Background: the roll joint of a drone camera turns on two bearings inside its own motor. This part holds the bearings and the motor's stator, and is fixed to the arm. All heights are along the axis, from the moving shaft's seat toward the arm.

Requirements:
- Two 10 × 19 × 5 bearings, at 1.7 to 6.7 and 11.1 to 16.1 mm. The far outer ring is bonded; the near one slides, pushed toward the seat by a wave washer 1 mm high.
- Stator: 21 mm bore, at 2.6 to 8.6 mm, with windings up to 9.5 mm.
- Arm: a 29 mm round recess with its floor at 12.6 mm, and a 21.2 mm hole through it. Four M1.6 screws come through the floor at 12.6 mm radius.
- A circuit board at 16.5 mm.
- Three thin motor leads must pass to the arm, in a silicone sleeve 2 mm wide. The arm's hole for them is 2.5 mm, at 12.4 mm radius, midway between two of the screws.
- The near bearing takes up to 636 N sideways.
- 1,200 a year.

Bearings of 19 mm inside a 21 mm stator leave a tube wall of just under 1 mm. That is enough: at the end of the near seat, 636 N × 3.5 mm bends it with about 8 MPa. So 6061 will do, turned from bar, drilled in a jig and anodised. Aluminium also leads the stator's heat into the arm.

Inside, a shoulder from 7.7 to 11.1 mm separates the seats. The far ring is bonded against it, and the wave washer fits between it and the near ring. Outside, a small step stops the stator at 8.6 mm.

The flange runs from 9.8 to 12.6 mm, 0.3 mm clear of the windings. At 28.95 mm it is its own pilot in the recess, so no separate spigot is needed. It has four M1.6 threads and a 2 mm hole for the leads. The tube continues through the arm and ends 0.4 mm short of the board.

The part in CadQuery (millimetres):

```python
"""Roll hub."""

import cadquery as cq

M16 = 1.6
LEAD_IN, BOND = 0.3, 0.04


class ROLL:
    """A direct-drive joint. Heights count from the seat of the shaft's flange."""

    outer = 19  # bearing: outside, width
    width = 5
    top = 16.1  # far face of the second bearing
    land = 1.2  # depth of the hub's shoulder between the bearings
    fitted = 1  # height of the wave washer, which preloads the bearings
    tube = 21  # stator: bore, stack, its lower face
    stack = 6
    core_z = 2.6
    hub = 29  # hub: flange, its near and far face, radius of its screws and of the lead hole
    under = 9.8
    hub_z = 12.6
    screws = 12.6
    leads = 12.4


BEARING_Z = 1.7
LEAD_HOLE = 2
SEAT_PLAY = 0.02


def bearing_tube(m, end):
    """The hub's section from its far end, down through both bearing seats, and out along the stator's seat.
    The second bearing is bonded against the shoulder; the first floats, and the wave washer presses it away from there."""
    seat, land, tube = (m.outer + SEAT_PLAY) / 2, m.outer / 2 - m.land, m.tube / 2 - BOND / 2
    first, second, core = BEARING_Z + m.width + m.fitted, m.top - m.width, m.core_z + m.stack
    return [(seat + LEAD_IN, end), (seat, end - LEAD_IN), (seat, second), (land, second), (land, first), (seat, first),
            (seat, BEARING_Z + LEAD_IN), (seat + LEAD_IN, BEARING_Z), (tube - LEAD_IN, BEARING_Z), (tube, BEARING_Z + LEAD_IN),
            (tube, core), (tube + 0.6, core), (tube + 0.6, m.under)]


m, r, tube = ROLL, ROLL.hub / 2 - 0.025, ROLL.tube / 2  # the flange is the pilot, 0.05 under its recess
hub = (
    cq.Workplane("XZ")
    .polyline(bearing_tube(m, m.top) + [
        (r, m.under), (r, m.hub_z - LEAD_IN), (r - LEAD_IN, m.hub_z), (tube, m.hub_z),
        (tube, m.top - LEAD_IN), (tube - LEAD_IN, m.top)])
    .close()
    .revolve(360, (0, 0), (0, 1))
)
hub = (
    hub.copyWorkplane(cq.Workplane("XY", origin=(0, 0, m.hub_z)))
    .polarArray(m.screws, 45, 360, 4)
    .hole(M16)
    .pushPoints([(0, -m.leads)])
    .hole(LEAD_HOLE)
)

result = hub
```
